A blind must stay where it stops, without current. In the motor's gearbox, a coiled spring presses outward inside a fixed ring. It slips there while the motor runs, at about 900 rpm, and locks when the load pulls. Design the ring.

- The spring is 0.6 mm wire and works in a 12 mm bore. It locks with up to 53 mNm.
- Round the ring lies a steel sleeve with 42 internal teeth of module 0.4, 16.24 mm across the tips and 18.04 mm across the roots. The ring slides in along them.
- Datum: the axis of an M3 set screw in the sleeve, whose tip reaches to 8 mm from the gearbox's axis. The screw is set lightly, with threadlocker, so that it doesn't squeeze the ring.
- The spring's coil lies from 3.7 mm on the motor's side to 2.0 mm on the output side.
- A turning disc ends the room at 5.7 mm on the motor's side, planet wheels at 6.0 mm on the output side. The ring must touch neither.
- PAO grease; 40,000 a year.

The sleeve already has teeth, so the ring takes its torque through 42 matching teeth of its own, 17.7 mm across the tips. Pressing and sintering form teeth and bore together, without cutting each tooth.

The spring slips on the bore whenever the motor runs, so the ring is hardened and the bore ground to 12 mm. At least 2 mm of wall remains behind it.

The teeth leave the ring free to slide endways, toward the planets. A groove 3.15 mm wide is turned through the teeth at mid-length, and the set screw stands in it. It locates the ring within 0.15 mm, while the spline carries the load.

The ring is 10.5 mm long, 5.25 mm to each side of the screw. That covers the coil with more than 1 mm of full bore to spare at either end, and keeps clear of disc and planets. A 0.6 mm bevel on the teeth's leading ends helps them into the sleeve, and a 0.3 mm chamfer leads the spring into the bore.

CAD program (CadQuery, mm):

```python
"""Brake ring. The spline takes the torque; a set screw in the groove through its teeth keeps it off the planets.
z = 0 is the end toward the motor; the set screw's axis lies at z = 5.25."""

from math import acos, cos, degrees, pi, radians, sin, tan
import cadquery as cq

MODULE, PRESSURE_ANGLE, BACKLASH = 0.4, 20, 0.04
RING_TEETH = 42
SPLINE = dict(teeth=RING_TEETH, shift=0.12, tip=8.85, root=8.04, thin=BACKLASH, phase=0.5)
SLEEVE_D = 22
BRAKE_BORE = 12
BRAKE_RING_LEN = 10.5
BRAKE_GROOVE_W = 3.15
SET_SCREW_LEN = 3


def polar(r, angle):
    return r * cos(radians(angle)), r * sin(radians(angle))


def revolved(*points):
    return cq.Workplane("XZ").polyline(points).close().revolve(360, (0, 0), (0, 1))


def gear(teeth, shift, tip, root, thin, phase):
    """An involute wheel; tip and root are radii, thin is taken off each tooth, phase is in pitches."""
    pitch_r, alpha = MODULE * teeth / 2, radians(PRESSURE_ANGLE)
    base_r = pitch_r * cos(alpha)

    def half_tooth(r):
        roll = acos(base_r / r)
        return degrees((MODULE * (pi / 2 + 2 * shift * tan(alpha)) - thin) / (2 * pitch_r) + tan(alpha) - alpha - tan(roll) + roll)

    flank, step = 0.6 * root + 0.4 * tip, 360 / teeth
    foot = half_tooth(root)
    sketch = cq.Workplane("XY").moveTo(*polar(root, phase * step - foot))
    for k in range(teeth):
        middle = (k + phase) * step
        sketch = (
            sketch
            .threePointArc(polar(flank, middle - half_tooth(flank)), polar(tip, middle - half_tooth(tip)))
            .threePointArc(polar(tip, middle), polar(tip, middle + half_tooth(tip)))
            .threePointArc(polar(flank, middle + half_tooth(flank)), polar(root, middle + foot))
            .threePointArc(polar(root, middle + step / 2), polar(root, middle + step - foot))
        )
    return sketch.close()


r = BRAKE_BORE / 2
floor, tip = SLEEVE_D / 2 - SET_SCREW_LEN, SPLINE["tip"]
near, far = ((BRAKE_RING_LEN + side * BRAKE_GROOVE_W) / 2 for side in (-1, 1))

bore = revolved((0, 0), (r + 0.3, 0), (r, 0.3), (r, BRAKE_RING_LEN), (0, BRAKE_RING_LEN))
groove = revolved((floor, near), (tip + 1, near), (tip + 1, far), (floor, far))
lead_in = revolved((tip - 0.6, 0), (tip + 1, 0), (tip + 1, 1.6))

result = gear(**SPLINE).extrude(BRAKE_RING_LEN).cut(bore).cut(groove).cut(lead_in)
```
